Inside a small actuator, a brass frame grips a greased screw and turns it in tiny strokes of 3.6 µm, up to 2,000 times a second. Something must stop the frame from turning with the screw, without holding it rigidly. Positions are from the screw's axis, x toward the frame's tail, and from the frame's upper face, z up.

- Frame: 9.8 mm wide, 7 mm thick, ending at x = 21.8 mm.
- Housing: side walls 12.4 mm apart, roof at z = 1.5 mm, end wall at x = 22.6 mm. It is lowered over the frame in assembly.
- Torque: 37 N mm, either way.
- The screw's thread sets the frame's height, which can be 0.16 mm off.
- Wires run beside the frame up to x = 17.8 mm. A clamp spring fills the space round the screw up to x = 1 mm.
- The roof has a slot 2 mm wide, from x = 6.7 to 18.3 mm, which should be closed.
- Make 1,200 a year.

The frame needs a hold that has no free play sideways yet lets it find its own height. A rubber saddle does both. It is moulded in nitrile, which stands the grease on the screw.

Two cheeks fill the gaps between the frame's tail and the housing's walls. Each gap is 1.3 mm and each cheek 1.5 mm, so the rubber is squeezed by 0.2 mm, or 13%. The frame therefore touches both cheeks at all times; with a gap it would swing before it turned the screw.

The cheeks stand at x = 18.4 to 20.8 mm, beyond the wires. That far out, the torque is only 37 / 19.6 = 1.9 N. They reach 5.7 mm down the frame, and their inner lower edges are chamfered by 0.6 mm so that they slip over it.

The back is 1.2 mm thick and leaves 0.3 mm above the frame, more than the 0.16 mm that its height can vary. It runs from x = 5.5 mm to the cheeks and covers the slot. It is glued to the housing only.

The part in OpenSCAD (millimetres):

```openscad
// Restraint pad. A saddle in the housing: its cheeks pinch the jaw frame's tail and take the torque, its back shuts the slot.
// Here z = 0 is the underside of the back, 0.3 mm above the frame's upper face.

$fn = 96;

EDGE = 0.3;
CASE_W = 14.8;
CASE_H = 13.6;
WALL = 1.2;
FRAME_W = 9.8;
FRAME_T = 7;
FRAME_Z = 3.9;
PAD_X = 5.5;
CHEEK_X = [18.4, 20.8];
CHEEK_H = 6;
CHEEK_BITE = 0.2;
PAD_PLAY = 0.3;  // the screw's thread sets the frame's height, within half a lead
PAD_T = CASE_H - WALL - FRAME_Z - FRAME_T - PAD_PLAY;
eps = 0.01;

module block(x, y, z) {
    translate([x[0], y[0], z[0]])
        cube([x[1] - x[0], y[1] - y[0], z[1] - z[0]]);
}

// the slot between the cheeks, flared at its mouth
module slot() {
    w = FRAME_W / 2 - CHEEK_BITE;
    c = 2 * EDGE;
    translate([CHEEK_X[0] - eps, 0, 0])
        rotate([90, 0, 90])
            linear_extrude(CHEEK_X[1] - CHEEK_X[0] + 2 * eps)
                polygon([
                    [-w - c - eps, -CHEEK_H - eps],
                    [w + c + eps, -CHEEK_H - eps],
                    [w, -CHEEK_H + c],
                    [w, 0],
                    [-w, 0],
                    [-w, -CHEEK_H + c]
                ]);
}

union() {
    difference() {
        block(CHEEK_X, [WALL - CASE_W / 2, CASE_W / 2 - WALL], [-CHEEK_H, PAD_T]);
        slot();
    }
    block([PAD_X, CHEEK_X[1]], [-FRAME_W / 2, FRAME_W / 2], [0, PAD_T]);
}
```
